Behind the front shell of a cleaning robot a depth camera has to be held so that it looks straight ahead through a 91 × 21 mm round-ended window; 200 holders are needed a year. Measured rearward from the camera's glass, the shell's inner face lies 3 mm back on the centre line and curves away to 4.8 mm at 60 mm to each side, and the camera's back, with two M3 threads 7 mm deep at 45 mm pitch and its cable in the middle, lies 20 mm back. The camera measures 90 × 20 × 20 mm with round ends and weighs 75 g, it must come out for exchange while the holder stays on the shell, and the only load is the shaking of travel.

The holder must join a flat-backed camera to a curved shell, so I print it in ABS, which bonds to a plastic shell with a common adhesive. Its front face follows the shell's inner curve, leaving 0.05 mm for glue, so the camera is square to the robot as soon as the holder lies against the shell.

The pocket is 91 × 21 mm, half a millimetre larger than the camera all round, and open to the front. The walls are 3 mm above and below and 6.5 mm at the ends, which makes a closed frame to bond round the window.

A 3 mm back takes two M3 screws through 3.4 mm holes; M3 × 8 screws then reach 5 mm into the camera's 7 mm threads. Taking them out frees the camera forward, through the window, while the holder stays bonded. A 12 mm hole between them passes the cable.

The part in build123d (millimetres):

```python
"""Front cradle."""

import functools
from build123d import *

ADD, CUT, KEEP = Mode.ADD, Mode.SUBTRACT, Mode.INTERSECT
X, Y, Z = Vector(1, 0, 0), Vector(0, 1, 0), Vector(0, 0, 1)
SIDES = (1, -1)  # right, left
CLEAR = {3: 3.4, 4: 4.5, 5: 5.5, 6: 6.6, 8: 9}  # clearance holes, ISO 273 medium
REAR, FRONT, HALF_WIDTH, WAIST_Y = -452, 481, 253, 60
REAR_BOW, FRONT_BOW, SIDE_BOW = 1900, 1000, 11000
REAR_CORNER, FRONT_CORNER = 60, 78
SKIN = 4
FRONT_CAMERA_Z = 473
CAMERA = (90, 20, 20)
CAMERA_PITCH = 45
CRADLE_WALL = 3


def rounds(places, way, d, length, mode=ADD):
    """Round bosses or holes that start at each of the places."""
    add([Solid.make_cylinder(d / 2, length, Plane(at, z_dir=way)) for at in places], mode=mode)


def holes(places, way, d, depth):
    rounds(places, way, d, depth, CUT)


def pad(u, v, w, h, r, plane=Plane.XY):
    """A rectangle with round corners about (u, v); with r at half its height or width it is a slot."""
    with BuildSketch() as s:
        with Locations((u, v)):
            if 2 * r < min(w, h):
                RectangleRounded(w, h, r)
            else:
                SlotOverall(max(w, h), min(w, h), rotation=0 if w > h else 90)
    return plane * s.face()


def aim(place, way, across=None):
    """The location at a place whose z points along way."""
    return Location(Plane(place, x_dir=across, z_dir=way))


@functools.cache
def plan(out=0, inset=0):
    """The shell's outline seen from above, grown by out, with its sides drawn in by inset."""
    with BuildSketch() as s:
        with Locations((0, REAR + REAR_BOW)):
            Circle(REAR_BOW + out)
        for place, r in ((Pos(0, FRONT - FRONT_BOW), FRONT_BOW), (Pos(HALF_WIDTH - inset - SIDE_BOW, WAIST_Y) * Rot(0, 0, 90), SIDE_BOW), (Pos(SIDE_BOW - HALF_WIDTH + inset, WAIST_Y), SIDE_BOW)):
            with Locations(place):
                Circle(r + out, mode=KEEP)
        fillet(s.vertices().sort_by(Axis.Y)[:2], REAR_CORNER + out)
        fillet(s.vertices().sort_by(Axis.Y)[-2:], FRONT_CORNER + out)
    return s.face()


def column(out, z0=0, z1=1100, inset=0):
    return Solid.extrude(Pos(0, 0, z0) * plan(out, inset), (0, 0, z1 - z0))


def cradle(foot):
    length, height, depth = CAMERA
    extrude(pad(0, 0, length + 14, height + 7, 6, Plane.XY.offset(foot)), depth + CRADLE_WALL - foot)
    extrude(pad(0, 0, length + 1, height + 1, 11), depth, mode=CUT)
    holes([(s * CAMERA_PITCH / 2, 0, depth) for s in SIDES], Z, CLEAR[3], CRADLE_WALL)
    holes([(0, 0, depth)], Z, 12, CRADLE_WALL)


FRONT_CAMERA = aim((0, FRONT - 1, FRONT_CAMERA_Z), -Y, X)

with BuildPart() as p:
    cradle(2)
    add(FRONT_CAMERA.inverse() * column(-SKIN - 0.05), mode=KEEP)

result = p.part
```
